When a robot's finger bends at the knuckle, this link makes the fingertip curl with it. It runs on two 2.5 mm pins. With the finger straight and the knuckle axis at the origin, x towards the tip and y towards the back of the hand, the pins stand at (4.98, 4.18) on the hand and (46.60, -4.60) on the fingertip, whose own joint is at (42, 0). The knuckle bends by 85°. Sideways there is a gap of 2.1 mm, between the motor's head and the finger's wall. Two things cross this gap beside the link: a boss that reaches 1.9 mm from the fingertip's joint towards it, and a 4 mm square key on the knuckle axis. The finger's back wall begins just beyond the hand's pin: its edge lies at (4, 8) and turns with the finger. At the drive's peak torque the link is pulled with up to about 100 N. It moves slowly, without lubrication, and 400 are needed a year.

The pins fix the length at 42.5 mm between centres, and the gap fixes the thickness: 1.5 mm sheet leaves 0.6 for play. I cut it by laser from 304 stainless, which needs no coating that could wear off at the pins, and tumble it to take the burr off. A laser is only true to 0.05 or 0.1, which is as much as the pins' whole play, so it cuts the holes at 2.3 and I ream them to 2.55 before tumbling.

But 304 is the wrong metal for these pins. The fingertip's pin is stainless too, and at 100 / (2.5 × 1.5) = 27 MPa the dry pair can gall and seize. Before the link is made, the sheet must change to hard bronze CuSn8, also 1.5 mm thick, which doesn't seize on steel.

The eyes are 4.8 across on holes of 2.55. Beside each pin 2 × 1.125 × 1.5 = 3.4 mm² are left, so 100 N gives 30 MPa; the 3 mm shank sees 22. Both are low for this steel, and for hard bronze. The eyes' size follows from what can be cut cleanly round a 2.5 mm pin, not from strength. The shank is narrower to pass the boss and the key: with the finger straight it clears the boss by 0.15, so it mustn't be widened. Nor may the eyes grow. The hand's pin stands 6.5 from the knuckle axis, and when the knuckle is bent by 23° its eye passes the edge of the finger's back wall by just √(4² + 8²) − 6.5 − 2.4 = 0.04. The finger is printed, and no truer than 0.1, so the two can rub. Before the fingers are printed, that edge must move 1 mm towards the tip, to (5, 8), which leaves 0.5. The shank runs into the eyes on radii of 4. The link has no front or back, so it can't be fitted wrongly.

The part in build123d (millimetres):

```python
"""Finger link. The origin is the centre of the pin on the hand, not the knuckle axis, and x runs along the link to the fingertip's pin."""

import math
from types import SimpleNamespace as Sizes
from build123d import *

PHALANX = 42
FINGER_DRIVE = Sizes(head=8, half=4, motor=17, neck=11, reach=36, foot=6, width=19, screws=((-28, 7.5), (-18, -7.5)), thread=3, pin=2.5, hub=7.5, key=4)
LINK_ARM, LINK_START, LINK_END, LINK_T = 6.5, 40, -45, 1.5  # crossed link between a finger's two joints
VIEW = {"x": Plane.YZ, "y": Plane.XZ, "z": Plane.XY}  # an outline seen along x is (y, z), along y (x, z), along z (x, y)
WAY = {"x": Vector(1, 0, 0), "y": Vector(0, 1, 0), "z": Vector(0, 0, 1)}
CUT = Mode.SUBTRACT


def polar(r, angle, about=(0, 0)):
    return about[0] + r * math.cos(math.radians(angle)), about[1] + r * math.sin(math.radians(angle))


def joined(bends):
    """The face inside a chain of bends, each (start, middle, end) of an arc or one sharp corner, with lines between."""
    edges = []
    for bend, following in zip(bends, bends[1:] + bends[:1]):
        if len(bend) == 3:
            edges.append(Edge.make_three_point_arc(*bend))
        if (bend[-1] - following[0]).length > 1e-6:
            edges.append(Edge.make_line(bend[-1], following[0]))
    face = Face(Wire(edges))
    return face if face.normal_at().Z > 0 else -face


def hull(*circles):
    """The outline of a band drawn anticlockwise round circles (u, v, radius); it passes a negative one on the other side."""
    normals, bends = [], []
    for (u, v, r), (u2, v2, r2) in zip(circles, circles[1:] + circles[:1]):
        normals.append(math.degrees(math.atan2(v2 - v, u2 - u) - math.acos((r - r2) / math.hypot(u2 - u, v2 - v))))
    for k, (u, v, r) in enumerate(circles):
        start, turn = normals[k - 1], (normals[k] - normals[k - 1]) % 360 - 360 * (r < 0)
        bends.append([Vector(*polar(r, start + turn * f, (u, v))) for f in ((0, 0.5, 1) if r else (0,))])
    return joined(bends)


def disc(d, u=0, v=0):
    return Face(Wire.make_circle(d / 2, Plane((u, v, 0))))


def dog_bone(length, eye, neck, blend):
    """Two eyes on a narrower shank along u."""
    u, v = math.sqrt((eye + blend) ** 2 - (neck + blend) ** 2) + 0.1, neck + blend
    return hull((0, 0, eye), (u, -v, -blend), (length - u, -v, -blend), (length, 0, eye), (length - u, v, -blend), (u, v, -blend))


def lay(axis, face, at):
    return face.moved(Location(VIEW[axis])).moved(Location(WAY[axis] * at))


def pad(axis, faces, start, end, mode=Mode.ADD):
    """Extrudes outlines along an axis into the piece in work."""
    faces = faces if isinstance(faces, list) else [faces]
    extrude([lay(axis, f, start) for f in faces], amount=end - start, dir=WAY[axis], mode=mode)


def holes(axis, points, d, start, end):
    pad(axis, [disc(d, *p) for p in points], start, end, CUT)


def link_pins():
    """The crossed link's pin on the knuckle and its pin on the fingertip, each from its own joint."""
    return polar(LINK_ARM, LINK_START), polar(LINK_ARM, LINK_END)


f, (a, b) = FINGER_DRIVE, link_pins()
length = math.dist(a, (PHALANX + b[0], b[1]))
with BuildPart() as link:
    pad("z", dog_bone(length, 2.4, 1.5, 4), 0, LINK_T)
    holes("z", [(0, 0), (length, 0)], f.pin + 0.05, 0, LINK_T)

result = link.part
```
